A hub is pushed on to a stepper's 5 mm shaft and must always stop with its rear face 12 mm in front of the motor's flange, without a gauge. Your part sets that distance by standing on the front bearing.

The bearing's inner ring is 8.5 mm across and its face lies 1.5 mm behind the flange. The fixed outer ring begins at 8.6 mm, and the opening in the motor's cap is 9 mm. Only the inner ring may be touched, because your part turns with the shaft. Allow 100 N while the hub is pushed home; after that there is next to no load. It runs dry, indoors, up to one turn a second. 20 a year.

The length follows from the two faces: 12 + 1.5 = 13.5 mm. It is the one size that matters, so the sleeve is turned, drilled and parted from 6061-T6 bar, then faced to length. It stays uncoated.

The outside diameter is 7.5 mm. That leaves 0.55 mm to the outer ring all round and 0.75 mm to the motor's cap, so a sleeve sitting slightly off centre still touches only the inner ring. The 5.1 mm bore slides on to the shaft by hand.

Chamfers of 0.2 mm on all four edges keep burrs off the two seats. They leave an end face from 5.5 to 7.1 mm, or 15.8 mm². Pushing the hub on with 100 N loads it to about 6 MPa.

The model, in CadQuery:

```python
"""Hub spacer. It stands on z = 0, the bearing's face, 1.5 behind the motor's flange; BEARING_Z, HUB_Z and SPACER_Z count from the flange."""

import cadquery as cq

BEARING_W = 5
BEARING_Z = (-6.5, -44.5)
HUB_Z = 12
SPACER_Z = BEARING_Z[0] + BEARING_W  # the hub is pushed home on a spacer, which stands on the front bearing's inner ring
SPACER_D, SPACER_BORE, SPACER_L, SPACER_CHAMFER = 7.5, 5.1, HUB_Z - SPACER_Z, 0.2

spacer = (
    cq.Workplane("XY")
    .circle(SPACER_D / 2)
    .circle(SPACER_BORE / 2)
    .extrude(SPACER_L)
    .edges("%CIRCLE")
    .chamfer(SPACER_CHAMFER)
)

result = spacer
```
